This is the fixed foot of a belt tensioner. Heights are z from the arm's front face, engine side negative; angles run anticlockwise from the locating hole.

- Engine: face at z -63, M11 bolt on the axis, 9.2 mm locating hole, 6 mm deep, 21.5 mm out.
- Pivot cone: 17.05 mm spigot, pressed and staked; shoulder at z -46, radius 12.4; spigot ends at z -60. The bolt clamps it with 23 kN.
- Torsion spring: 6.5 mm wire, 55 mm mean diameter, 8.2 mm pitch, left-handed. The rear coil starts at z -51.6; its end bends outward at R 10 and runs out at 111.5°, to radius 39. Coils grow to 64.6 mm outside when free.
- Arm: lugs at radius up to 38.8, reaching back to z -22.5, must stop at 79.3° and 102°. Its ear sweeps in front of z -14.5.
- A 5 mm lock pin at radius 36.7, 74.5°, pushes sideways with 965 N; its point rests at z -30.5.

Worst torque is 60 N m. 100,000 a year.

The base has to anchor a spring, stop an arm and carry a bolt's clamping, all in one piece, so it is die cast in A380 with every wall along the pivot. Mounting face, bore and cone seat are then cut in one set-up.

A hub under the cone takes the 23 kN straight to the engine. Six ribs tie it to a collar of 24 mm radius that centres the end coil, and a ramp follows the coil's pitch.

One finger outside the coils does the rest. Its flanks stand at 79.3° and 102°, its tip at z -16 overlaps the lugs by 6.5 mm, and a shoulder at z -30.5 stops the pin. At that shoulder the finger is about 17 mm wide and 5.8 mm thick: 965 N × 13.5 mm / 276 mm³ gives about 50 MPa. A brace inside it and a flared root lead the load into the flange.

The 9 mm peg could take the whole 60 N m alone: 2,790 N, or 44 MPa in shear.

The part in CadQuery (millimetres):

```python
"""Base."""

from math import asin, atan2, copysign, cos, degrees, radians, sin, tan
import cadquery as cq

draft_a = 1.5
edge_r = 0.7
cone_end = -46
spigot_d = 17
stake_z = -58
wire_d, coil_r, pitch, leg_z = 6.5, 27.5, 8.2, -17
whole_turns = 4
front_leg_a = 1.5
rear_leg_a = 111.5
hook_r = 10
spring_wound = 82
hook_a = degrees(asin(hook_r / (coil_r + hook_r)))
wrap = whole_turns * 360 + rear_leg_a - front_leg_a - 2 * hook_a
rear_leg_z = leg_z - pitch * wrap / 360
guide_r = coil_r - wire_d / 2 - 0.25  # collars that centre the end coils
clear_r = coil_r * wrap / (wrap - spring_wound) + wire_d / 2 + 0.6  # walls stand clear of the unwound coils
arm_parting = -6.5
rim_lip = 1.2
free_lug_a = 30.3
wound_lug_a = 107
stop_draft = 5
track_z = -12.5
wound_stop, free_stop = -5, 49  # the arm's travel from the pinned place, anticlockwise
flange_r, flange_z, flange_edge, ramp_r, base_parting, foot_a, facet_a = 33.6, -54.5, -58.4, 30, -55.3, 43, 59
finger_in, finger_out, finger_tip, finger_step, finger_a, step_r = 34.5, 39.8, -16, -30.5, 51.5, 2.4
mount_z, back_r, brace_a, brace_top, seat_r, base_cells, core_a = -63, 30.8, 68, -19, 13.5, 6, (145, 340)
peg_at, peg_d, peg_h, hollow_r, relief_in, relief_out = (21.5, 0), 9, 5, 10.5, 15, 28


def polar(r, angle, z=0):
    return cq.Vector(r * cos(radians(angle)), r * sin(radians(angle)), z)


def outline(*corners):
    """A polygon; a third number rounds that corner."""
    points = [c[:2] for c in corners]
    plan = cq.Sketch().polygon([*points, points[0]])
    for x, y, radius in (c for c in corners if len(c) == 3):
        plan = plan.reset().vertices(cq.selectors.NearestToPointSelector((x, y, 0))).fillet(radius)
    return plan.reset()


def rounded_plan(*corners):
    """The arcs of an anticlockwise polygon with rounded corners: centre, radius (negative if hollow), and outward angles."""
    arcs = []
    for i, (x, y, radius) in enumerate(corners):
        before, after = corners[i - 1], corners[(i + 1) % len(corners)]
        heading = degrees(atan2(y - before[1], x - before[0]))
        turn = (degrees(atan2(after[1] - y, after[0] - x)) - heading + 180) % 360 - 180
        r, start = copysign(radius, turn), heading - 90
        centre = cq.Vector(x, y) - polar(r / cos(radians(turn / 2)), start + turn / 2)
        arcs.append((centre, r, start, start + turn))
    return arcs


def sector(inner, outer, start, end, corner):
    """The arcs of a ring's sector with rounded corners, as in rounded_plan."""
    a = degrees(asin(corner / (outer - corner)))
    b = degrees(asin(corner / (inner + corner)))
    return [
        (polar(outer - corner, start + a), corner, start - 90, start + a),
        (cq.Vector(), outer, start + a, end - a),
        (polar(outer - corner, end - a), corner, end - a, end + 90),
        (polar(inner + corner, end - b), corner, end + 90, end - b + 180),
        (cq.Vector(), -inner, end - b + 180, start + b + 180),
        (polar(inner + corner, start + b), corner, start + b + 180, start + 270),
    ]


def section(plan, inset, z):
    """The wire of a plan's arcs and the lines between them, moved inward by the inset."""
    arcs = [[centre + polar(radius - inset, angle, z) for angle in (start, (start + end) / 2, end)]
            for centre, radius, start, end in plan]
    edges = []
    for arc, following in zip(arcs, arcs[1:] + arcs[:1]):
        edges.append(cq.Edge.makeThreePointArc(*arc))
        if (following[0] - arc[2]).Length > 1e-6:
            edges.append(cq.Edge.makeLine(arc[2], following[0]))
    return cq.Wire.assembleEdges(edges)


def turned(*corners):
    """A solid of revolution about z, from (r, z) corners."""
    return cq.Workplane("XZ").placeSketch(outline(*corners)).revolve(360, (0, 0, 0), (0, 1, 0))


def drafted(plan, start, end, angle=draft_a, rounded=0):
    """A plan drawn along z from start to end, narrowing by the draft; its far edge may be rounded."""
    inset = abs(end - start) * tan(radians(angle))
    body = cq.Workplane(obj=cq.Solid.makeLoft([section(plan, 0, start), section(plan, inset, end)], True))
    if rounded:
        body = body.faces(">Z" if end > start else "<Z").edges().fillet(rounded)
    return body


def tapered(plan, start, end, angle):
    """A sketch with sharp corners, or a circle, drawn along z from start to end, narrowing by the angle."""
    body = cq.Workplane("XY").placeSketch(plan).extrude(abs(end - start), taper=angle)
    if end < start:
        body = body.mirror("XY")
    return body.translate((0, 0, start))


def at_rear_end(room):
    return room.rotate((0, 0, 0), (0, 0, 1), rear_leg_a - hook_a).translate((0, 0, rear_leg_z))


def spring_seat():
    """The room that leaves a ramp with a low lip under the spring's end coil."""
    inner, floor, top = guide_r - 2, -wire_d / 2, pitch
    profile = outline((inner, floor), (clear_r - 2.3, floor), (clear_r - 1.3, floor + rim_lip), (clear_r + 0.3, floor + rim_lip, 0.8),
                      (clear_r + 0.6, top), (inner, top))
    helix = cq.Wire.makeHelix(pitch, pitch * 0.9, coil_r, lefthand=True)
    return cq.Workplane("XZ").placeSketch(profile).sweep(helix, isFrenet=True)


def hook_bed():
    """The room for the spring's hook. It leaves the anchor a nose that fills the hook, with a fillet at its root."""
    top, inner, outer = finger_tip + 1 - rear_leg_z, guide_r - 4, finger_out + 8
    half = wire_d / 2 + top * tan(radians(draft_a))
    knee = (coil_r + half, (hook_r - half) * tan(radians(45 - hook_a / 2)))
    corners = (cq.Vector(*knee) + polar(outer - coil_r, hook_a), polar(outer, 50), polar(inner, 50),
               cq.Vector(inner, -7), cq.Vector(knee[0], -7))
    plan = rounded_plan((*knee, hook_r - half), *[(c.x, c.y, 4) for c in corners])
    return drafted(plan, top, -wire_d / 2 - 0.2, rounded=2.5)


def finger():
    """The base's wall over the coils: it anchors the spring, stops the arm both ways and takes the lock pin."""
    toe, knee, end_a = polar(flange_r, foot_a), polar(finger_out, facet_a), rear_leg_a + 4
    corners = (toe * 2 - knee, knee * 2 - toe, polar(finger_out + 2, end_a - 11), polar(ramp_r, end_a + 24))
    wedge = outline((0, 0), *[(c.x, c.y) for c in corners])
    disc = cq.Sketch().circle(finger_out)
    shelf, lead = [((z - arm_parting) * tan(radians(draft_a)), z) for z in (finger_step, finger_tip - 0.7)]
    top, heel = [((track_z - z) * tan(radians(stop_draft)), z) for z in (0, rear_leg_z)]

    wall = drafted(sector(finger_in, finger_out, finger_a, end_a, 2.2), base_parting, finger_tip, 1.2, 1.1)
    # brace on its inside, flared at the root
    wall = wall.union(drafted(sector(clear_r, finger_out - 2, brace_a, end_a - 0.5, 2.2), base_parting, brace_top, 1.2, 1.1))
    wall = wall.union(drafted(sector(clear_r - 2, finger_out - 0.5, finger_a - 2, end_a, 3), base_parting, flange_z + 2.8, 35))
    # its corner and its foot run out into the flange
    wall = wall.union(tapered(disc, base_parting, flange_z, 1.2))
    wall = wall.intersect(tapered(wedge, base_parting, 0, 1.2))
    foot = tapered(wedge, base_parting, mount_z + 1, 30).intersect(tapered(disc, base_parting, mount_z + 1, 30))
    wall = wall.union(foot)
    # both flanks lie flat on the arm's lugs; the pin's flank runs round into the sloping shoulder
    pin_flank = outline((5, finger_tip + 3), (-23, finger_tip + 3), (-23, -48), (-8, finger_step, 4), (*shelf, step_r), (*lead, 1.5))
    wound_flank = outline(top, heel, (10, rear_leg_z), (10, 0))
    for flank, angle in ((pin_flank, free_lug_a + free_stop), (wound_flank, wound_lug_a + wound_stop)):
        room = cq.Workplane("YZ").placeSketch(flank).extrude(finger_out + 5)
        wall = wall.cut(room.rotate((0, 0, 0), (0, 0, 1), angle))
    return wall.cut(turned((finger_out + 2, finger_step - 4.5), (finger_out - 0.6, finger_step - 3),  # step across its back
                           (finger_out - 0.95, finger_tip), (finger_out + 2, finger_tip)))


bored = True

bore = spigot_d / 2
# flange with the spring's ramp, and the finger
base = turned((0, mount_z), (back_r, mount_z), (flange_r - 0.1, flange_edge), (flange_r, base_parting),
              (flange_r - 0.1, flange_z, edge_r), (ramp_r + 0.3, flange_z, 1), (ramp_r, cone_end - 0.5), (0, cone_end - 0.5))
base = base.cut(at_rear_end(spring_seat()))
base = base.union(finger())
base = base.cut(at_rear_end(hook_bed()))
# collar inside the coils, tied by ribs to the hub on which the cone stands
base = base.union(turned((0, flange_edge), (guide_r + 0.15, flange_edge), (guide_r - 0.15, cone_end - 0.2, edge_r),
                         (seat_r - 0.3, cone_end - 0.2), (seat_r - 0.5, cone_end), (0, cone_end)))
cell = drafted(sector(seat_r, guide_r - 3, 4, 360 / base_cells - 4, 2), cone_end, flange_z - 2.5, 3, 1.2)
for i in range(base_cells):
    base = base.cut(cell.rotate((0, 0, 0), (0, 0, 1), (i + 0.5) * 360 / base_cells))
# pocket under the ramp, room for the stakes, relief of the mounting face, locating peg, and the gate's pad
base = base.cut(drafted(sector(guide_r - 1.3, relief_out - 1.5, *core_a, 1.7), mount_z, flange_z - 1, 3, 1))
base = base.cut(turned((0, mount_z), (hollow_r, mount_z), (hollow_r - 0.3, stake_z, 0.5), (0, stake_z)))
base = base.cut(turned((relief_in, mount_z), (relief_out, mount_z), (relief_out - 1, mount_z + 1, 1),
                       (relief_in + 1, mount_z + 1, 1)))
peg = turned((0, -peg_h), (peg_d / 2 - 0.25, -peg_h, 1), (peg_d / 2, 0.5, 1), (peg_d / 2 + 1, 1.5), (0, 1.5))
base = base.union(peg.translate((*peg_at, mount_z)))
base = base.union(cq.Workplane("XY", origin=(0, 0.7 - flange_r, base_parting - 0.8)).box(10, 2, 1.6))
if bored:  # the spigot's seat with its lead-in
    base = base.cut(turned((0, stake_z), (bore, stake_z), (bore, cone_end - 0.4), (bore + 0.4, cone_end), (0, cone_end)))

result = base
```
